The power switch of a small drone sits deep in the body, and a finger has to reach it from the top. Taking the top of the switch's plunger as datum, the plunger is 3.5 mm across and needs 1.6 N over 0.25 mm. It stands 1.5 mm out of the switch's body, which is 6 mm square. The upper shell has a guide hole of 5.3 mm on the same axis, from 26.9 mm, where its mouth flares to 5.9 mm, up to the outer face at 29.9 mm. That shell is lowered over the part during assembly, with ribs that lead it into the hole and leave 6.9 mm between them just below it. The part must stay on the plunger meanwhile and must never fall out of the drone. 200,000 are needed a year.

The gap between switch and finger is nearly 30 mm, so the button becomes a long pin, 31.6 mm overall. It is moulded in acetal, which slides well and bears a lasting press fit.

At the foot, a cup 1 mm deep grips the plunger on four narrow lands, 0.09 mm tight. Lands crush a little where a full bore would strain the whole cup. The stem is only 2.6 mm thick, enough for 1.6 N.

The head is 4.9 mm across, with 0.2 mm of play all round in its guide. It stands 0.7 mm proud, so it is still above the surface when pressed. A 6.2 mm flange, too large for the hole, stops about 0.6 mm below the guide and keeps the button captive without touching it in use. The mould parts along the axis, and a slide forms the cup.

The model, in CadQuery:

```python
"""Power button. A long cap on the switch's 3.5 mm plunger. Its flange, 0.6 under the guide, only keeps it captive.

Drawn with z upward from the seam between the drone's shells: the plunger's top lies at z = -5.5, and the upper shell's outer face at z = 24.4.
"""

import cadquery as cq

RIB = 1
SEAT_TOP = 24.4
PACK_H = 10.8
PACK_Z = -22.4
BOARD_T, BOARD_Z = 0.8, PACK_Z + PACK_H + 0.3
KEY_D = 5
KEY_GRIP = 0.09
SWITCH_H = 5
PLUNGER_D = 3.5
KEY_GUIDE = SEAT_TOP - 3
KEY_FLANGE_D, KEY_FLANGE_Z, KEY_FOOT = 6.2, KEY_GUIDE - 1.1, BOARD_Z + BOARD_T + SWITCH_H - 1


def funnel(x, y, z, way, d, size=0.3):
    """The lead-in at the mouth z of a hole that runs on along way."""
    return cq.Solid.makeCone(d / 2 + size, d / 2 - 0.1, size + 0.1, cq.Vector(x, y, z), cq.Vector(0, 0, way))


top, head, flange, stem, cup = SEAT_TOP + 0.7, KEY_D / 2 - 0.05, KEY_FLANGE_D / 2, 1.3, PLUNGER_D / 2 + RIB
button = (
    cq.Workplane("XZ")
    .polyline([(0, KEY_FOOT), (cup, KEY_FOOT), (cup, KEY_FOOT + 1.6), (stem, KEY_FOOT + 2.4), (stem, KEY_FLANGE_Z - 0.9), (flange, KEY_FLANGE_Z - 0.5), (flange, KEY_FLANGE_Z + 0.45),
               (head, KEY_FLANGE_Z + 0.5), (head, top - 0.5), (head - 0.5, top), (0, top)])
    .close()
    .revolve(360, (0, 0, 0), (0, 1, 0))
)

# the plunger crushes four narrow lands
foot = cq.Workplane("XY", origin=(0, 0, KEY_FOOT))
lands = foot.polarArray(PLUNGER_D / 2, 0, 360, 4).rect(1, 0.5).extrude(1)
socket = (
    foot.circle(PLUNGER_D / 2 + 0.12).extrude(1)
    .cut(lands)
    .union(foot.circle((PLUNGER_D - KEY_GRIP) / 2).extrude(1))
)

result = button.cut(socket).cut(cq.Workplane(obj=funnel(0, 0, KEY_FOOT, 1, PLUNGER_D - KEY_GRIP, 0.2)))
```
